This fan draws outdoor air through a round throat and pushes it rearward through a hot coil. It must also pick up water from the pan below and throw it on that coil.

Datum: the motor shaft's axis and the shoulder on it. Behind the shoulder the 8 mm shaft has a flat, 7 mm across, for 26 mm. The throat is 222 mm in diameter and ends 14 mm behind the shoulder. The coil's face is 47 mm behind it. The pan's sump lies 121.5 mm below the axis as far as 37 mm behind the shoulder; an overflow keeps the water at least 114 mm below the axis.

It runs at 1,500 or 1,220 rpm, anticlockwise seen from the front, with at most 0.4 Nm. It is fitted from the rear, and runs wet. We build 200,000 units a year with one each.

Air and water are two jobs for one moulding, in glass-filled polypropylene (PP-GF30), which is stiff and stands water. Five cambered blades, 216 mm across, leave 3 mm to the throat. Measured along the axis, they thin from 3.4 mm at the root to 2.4 mm at the tip. Each spans about 61° at the root and 47° at the tip, less than its 72° share, so the blades don't overlap along the axis and the mould needs no slides.

Behind the throat a 232 mm ring joins the tips. It clears the sump by 5.5 mm and dips 2 mm when the water stands at the overflow. At 1,500 rpm its rim runs at 18 m/s, which throws the drops outward. It ends 36 mm behind the shoulder, 11 mm from the coil.

A 70 mm cup carries the blades. Inside it a hub 24 mm long has a D-bore, 0.08 mm tight on the shaft, and a slit end that a spring band squeezes.

The model, in FreeCAD:

```python
"""Propeller. Pushes air rearward; its ring throws the condensate on the condenser.

The shaft's axis is z, pointing forward. The rear end lies at z = 0, the shaft's shoulder at z = 36.
"""

import FreeCAD as App
import Part
from FreeCAD import Vector

WALL = 2.5
TIGHT = 0.08
SHAFT_D, SHAFT_FLAT, HUB_D, HUB_L, CLAMP_W = 8, 7, 14, 24, 8
PROP_D = 216
PROP_W = 36
PROP_BLADES = 5
CUP_D, SLINGER_D, SLINGER_H = 70, 232, 7
PROP_SECTIONS = ((20, -14, 14, 3.6), (110, -38, 58, 2.4))  # radius, trailing edge, leading edge, thickness


def turned(*profile):
    """A profile of (radius, z) revolved about z."""
    # the seam lies at -y, clear of the first blade and in the hub's slit
    points = [Vector(0, -r, z) for r, z in profile]
    face = Part.Face(Part.makePolygon(points + points[:1]))
    return face.revolve(Vector(0, 0, 0), Vector(0, 0, 1), 360)


def flatted(d, flat, zs):
    height = zs[1] - zs[0]
    shaft = Part.makeCylinder(d / 2, height, Vector(0, 0, zs[0]))
    return shaft.cut(Part.makeBox(d, 2 * d, height, Vector(flat - d / 2, -d, zs[0])))


def hub(body, seat, s):
    """A fan's hub from its seat, pointing up or down by s, slit so that the clamp squeezes it on the shaft."""
    end = seat + s * HUB_L
    outline = [(-1, end), (1, end), (0.7, end - s * 12), (-0.7, end - s * 12), (-1, end)]
    slit = Part.Face(Part.makePolygon([Vector(x, -HUB_D, z) for x, z in outline])).extrude(Vector(0, 2 * HUB_D, 0))
    return (
        body.fuse(turned((0, seat), (HUB_D / 2 + 0.3, seat), (HUB_D / 2, seat + s * (HUB_L - CLAMP_W)), (HUB_D / 2, end), (0, end)))
        .cut(flatted(SHAFT_D - TIGHT, SHAFT_FLAT - TIGHT, sorted((seat, end))))
        .cut(slit)
    )


def prop_blade(shadow=False):
    """A cambered, twisted blade; or its shadow, the room between its middle surface and the hub's face."""
    sections = []
    for r, trail, lead, t in PROP_SECTIONS:
        camber = [(trail - shadow, 3 - shadow / 2), ((trail + lead) / 2, PROP_W / 2 + 3), (lead + shadow, PROP_W - 3 + shadow / 4)]
        low = [Vector(r, y, z - (0 if shadow else t / 2)) for y, z in camber]
        edges = [Part.Arc(*low).toShape()]
        if shadow:
            edges += Part.makePolygon([low[2], Vector(r, lead + 1.2, PROP_W), Vector(r, trail - 2, PROP_W), low[0]]).Edges
        else:
            high = [Vector(r, y, z + t / 2) for y, z in camber]
            edges += [
                Part.makeLine(low[2], high[2]),
                Part.Arc(high[2], high[1], high[0]).toShape(),
                Part.makeLine(high[0], low[0]),
            ]
        sections.append(Part.Wire(edges))
    root = CUP_D / 2 - (0.7 if shadow else 2)
    return Part.makeLoft(sections, True, False).common(
        turned((root, 0), (PROP_D / 2, 0), (PROP_D / 2, PROP_W + 1), (root - 0.4, PROP_W + 1))
    )


cup, tip, ring = CUP_D / 2, PROP_D / 2, SLINGER_D / 2
blade, shadow = prop_blade(), prop_blade(shadow=True)
angles = [i * 360 / PROP_BLADES for i in range(PROP_BLADES)]

propeller = turned((cup - 3, 0), (cup - 0.4, 0), (cup, PROP_W), (0, PROP_W), (0, PROP_W - WALL), (cup - 3.4, PROP_W - WALL))
for angle in angles:
    propeller = propeller.cut(shadow.rotated(Vector(0, 0, 0), Vector(0, 0, 1), angle))  # before each blade the cup's draft is turned round
for angle in angles:
    propeller = propeller.fuse(blade.rotated(Vector(0, 0, 0), Vector(0, 0, 1), angle))
propeller = propeller.fuse(
    turned((tip, SLINGER_H - 3), (ring - 2.2, SLINGER_H - 3), (ring - 2, 0), (ring - 0.2, 0), (ring, SLINGER_H), (tip, SLINGER_H))
)
propeller = hub(propeller, PROP_W, -1)

result = propeller.removeSplitter()
Part.show(result)
```
